Sensors on our rover need a beam across its two lid rails. The rails are 270 mm apart between centres, 20 mm wide, and take M5 slot nuts in their top slots. Two beams are used, 200 a year in all. On top they carry a lidar and two scanners on brackets, held by M5 screws whose positions across the rover we'd like to shift later. The outermost, one of the lidar's, starts 147 mm from the middle; the slot nuts are 8 mm long. The sensors weigh about 1.6 kg together; with 5 g jolts count on 80 N, all on one beam at mid-span. Brackets lie flat on the beam, so nothing may stand above its top face. Cables drop past at 174 mm from the middle. Rain and dust throughout.

Sensor positions must shift sideways, so the top needs a slot. I use 20 x 20 aluminium profile with 6 mm slots, sawn to 302 mm. That reaches 6 mm past the rails' outer faces and stays clear of the cables. It can't be shorter: the outermost sensor screw's nut lies from 143 to 151 mm, flush with the sawn end. The head of the beam's own end screw leaves that nut under 4 mm to move inwards. Beyond the 8.5 mm head it fits again only from 135 - 4.25 - 4 = 126.75 mm, a shift of just over 20 mm: take the lidar's bracket off and the end screw out, slide the nut past and put the screw back. Shifts between 4 and 20 mm the beam doesn't allow. For those the lidar needs a new bracket with its outer holes further out by the shift, so that the nut stays where it is.

Strength is no issue. 80 N at the middle of 270 mm is 5.4 N m, and even the 7.3 mm core alone, with its 4.2 mm bore, would see only about 89 MPa.

The fixing is what needs thought, because screw heads can't stand above the top face. At each end, 135 mm from the middle, I counterbore 9.5 mm wide down to the core, 6.35 mm deep, and drill 5.5 mm through. A small washer and the M5 head then sit on the core, below the surface, and a 20 mm screw reaches the rail's nut. Clear-anodised against the weather.

The part in CadQuery (millimetres):

```python
"""Cross member."""

import cadquery as cq

CLEAR = {3: 3.4, 4: 4.5, 5: 5.5, 6: 6.6, 8: 9}
PROFILE, SLOT, LIP, CORE, CORE_BORE, COUNTERBORE = 20, 6.2, 1.8, 7.3, 4.2, 9.5
RAIL_X = 135
MEMBER_L = 302


def profile_outline():
    half, root = PROFILE / 2, CORE / 2
    slot = [(half, SLOT / 2), (half - LIP, SLOT / 2), (half - LIP, 6), (7.1, 6), (root, root - 1.1)]
    side = [(half, 0.8 - half), *((x, -y) for x, y in slot), *slot[::-1], (half, half - 0.8)]
    return [(c * x - s * y, s * x + c * y) for c, s in ((1, 0), (0, 1), (-1, 0), (0, -1)) for x, y in side]


def profile(plane, length):
    return (
        cq.Workplane(plane)
        .workplane(offset=-length / 2)
        .circle(CORE_BORE / 2)
        .polyline(profile_outline())
        .close()
        .extrude(length)
    )


def bolted_rail(length, holes):
    return (
        profile("YZ", length)
        .copyWorkplane(cq.Workplane("XY", origin=(0, 0, PROFILE / 2)))
        .pushPoints([(x, 0) for x in holes])
        .cboreHole(CLEAR[5], COUNTERBORE, (PROFILE - CORE) / 2)
    )


def make_cross_member():
    return bolted_rail(MEMBER_L, (-RAIL_X, RAIL_X))


result = make_cross_member()
```
